- One of three blades on a drone rotor that turns anticlockwise, seen from above, at 2,500 rpm.
- Datum: the rotor's axis; the pitch axis runs straight out from it.
- Grip: two flat jaws 14.1 mm apart and 24 mm wide, from 50 to 84 mm out, with one M5 bolt across them at 70 mm. The blade may swing on that bolt.
- A guard ring stands at 451 mm; the tip must stay within 435 mm.
- Lift: 33 N in hover, 48 N at most. Pitch changes by 15 degrees each way.
- The grip holds a pull of 2.5 kN.
- No flutter, even with worn pitch controls.
- Ground tungsten rods, 3.2 x 175 and 2.4 x 75 mm, are stocked as balance weights.
- The maker works no carbon fibre. Thirty a year.

Flutter shapes this blade more than lift does. In a solid blade the mass sits behind the pitch axis, so the section is thickest at 14% of the chord and tapers to a light tail. The pitch axis lies at 26%. Two grooves in the underside, below the leading edge, take the tungsten rods and bring the mass forward.

Phenolic laminate can be milled on both faces and needs no mould. The chord is 57 mm at most and narrows to 15 mm at 432 mm radius. The pitch angle falls from 20 degrees inboard to 8 at the tip, because the tip moves faster.

The root is 14 mm thick, flat until past the jaws' ends at 84 mm, and rounded to 13.5 mm about the bolt so that it can swing. I estimate a pull of 1,600 N, which is 23 MPa under the bolt.

The larger rod alone pulls 0.027 x 0.2125 x 262² = 394 N. Its groove is closed at the outer end, which backs up the bond. Freedom from flutter is still to be tested on a stand.

The part in CadQuery (millimetres):

```python
"""Anticlockwise blade."""

from math import cos, pi, radians, sin, sqrt
import cadquery as cq

Z = cq.Vector(0, 0, 1)
BOTH = (1, -1)
SLIP = 0.05  # play of a slip or bonded fit

FORK_W = 24
FORK_H = 22
BLADE_ROOT_T, BLADE_BOLT = 14, 70
GRIP_BOLT_D = 5.1
BLADE_HEEL, BLADE_ROOT_END, TRAILING_EDGE = 13.5, 98, 0.9
BLADE_CREST = 0.14  # of the chord: the aerofoil is thickest far forward, which keeps its tail light
BLADE_DROPS = ((0.72, 4), (0.35, 1))  # it is the sum of two drops, a full nose and a stiff wedge of a tail: share of the thickness, power of the taper
BLADE_AXIS = 0.26
BALANCE_RODS = [(d, length, cq.Vector(*inner), (cq.Vector(inner[0] + length, *outer) - cq.Vector(*inner)).normalized())
                for d, length, inner, outer in ((3.2, 175, (125, 10.7, 1.1), (8.2, 0.5)), (2.4, 75, (305, 8.6, 0.3), (4.6, 0.4)))]
BLADE_ROWS = [(54, 25, 0, 18, 0, 0), (BLADE_BOLT, 25, 0, 18, 0, 0), (86, 26, 1.5, 15.5, 0, 0.1), (102, 33, 9, 10, 0, 0.45), (119, 46, 17, 7.9, 0, 0.85), (138, 55, 20, 7.5, 0, 1),
              (162, 57, 19, 7.1, 0, 1), (192, 55.5, 17, 6.6, 0, 1), (228, 51.5, 15, 6, 0, 1), (268, 47, 13, 5.4, 0, 1), (308, 42, 11.5, 4.8, 0, 1), (345, 36.5, 10, 4.2, 0, 1),
              (375, 31.5, 9, 3.7, 0.3, 1), (398, 27.5, 8.5, 3.3, 1.5, 1), (416, 22.5, 8, 2.9, 4, 1), (432, 15, 8, 2.4, 9, 1)]


def flipped(v, side):
    return cq.Vector(v.x, side * v.y, v.z)


def blade_section(row, hand):
    """A cambered aerofoil, a full oval at the root; the leading edge lies toward hand * y."""
    radius, chord, angle, thickness, rise, foil = row
    points, steps = [], 10
    for k in range(-steps, steps + 1):
        u = 1 - cos(pi / 2 * k / steps)
        drop = sum(share * sqrt(u * (1 + 2 * power)) * (abs(1 - u) * (1 + 0.5 / power)) ** power for share, power in BLADE_DROPS) / 2
        half = (thickness - TRAILING_EDGE * (foil * BLADE_CREST + (1 - foil) * 0.4)) * (foil * drop + (1 - foil) * (4 * u * abs(1 - u)) ** 0.3 / 2 * (1 - u ** 24)) + TRAILING_EDGE / 2 * u
        ahead, up = chord * (0.5 - (0.5 - BLADE_AXIS) * foil - u), foil * chord * 0.12 * (u * (1 - u) - 0.2) + half * (1 if k > 0 else -1)
        points.append(cq.Vector(radius, hand * (ahead * cos(radians(angle)) - up * sin(radians(angle))), rise + ahead * sin(radians(angle)) + up * cos(radians(angle))))
    return cq.Wire.assembleEdges([cq.Edge.makeSpline(points, parameters=list(range(len(points)))), cq.Edge.makeLine(points[-1], points[0])])


def blade_skin(hand):
    return cq.Workplane(obj=cq.Solid.makeLoft([blade_section(row, hand) for row in BLADE_ROWS]))


def balance_groove(weight, hand):  # the epoxy that fills it flush over the rod, under a strip of glass tape, is left out
    d, length, at, along = weight
    along = flipped(along, hand)
    middle = flipped(at, hand) + along * (length / 2)
    width = d + 2 * SLIP
    return (
        cq.Workplane(cq.Plane(origin=middle, xDir=along, normal=along.cross(Z.cross(along))))
        .workplane(offset=width / 2)
        .slot2D(length + width, width)
        .extrude(-BLADE_ROOT_T)
        .faces(">Z")
        .edges()
        .fillet(d / 2)
    )


hand = 1

part = blade_skin(hand)
for weight in BALANCE_RODS:
    part = part.cut(balance_groove(weight, hand))

for s in BOTH:
    part = part.cut(
        cq.Workplane("XY")
        .box(BLADE_ROOT_END, FORK_W, BLADE_ROOT_T / 2)
        .translate((BLADE_ROOT_END / 2, 0, s * BLADE_ROOT_T * 3 / 4))
    )

heel = (
    cq.Workplane("XY")
    .center(BLADE_BOLT - BLADE_HEEL, 0)
    .rect(2 * BLADE_HEEL, 2 * FORK_W)
    .extrude(BLADE_ROOT_T, both=True)
    .cut(cq.Workplane("XY").center(BLADE_BOLT, 0).circle(BLADE_HEEL).extrude(BLADE_ROOT_T, both=True))
)
grip_bolt = cq.Workplane("XY").center(BLADE_BOLT, 0).circle(GRIP_BOLT_D / 2).extrude(FORK_H / 2, both=True)

result = part.cut(heel).cut(grip_bolt)
```
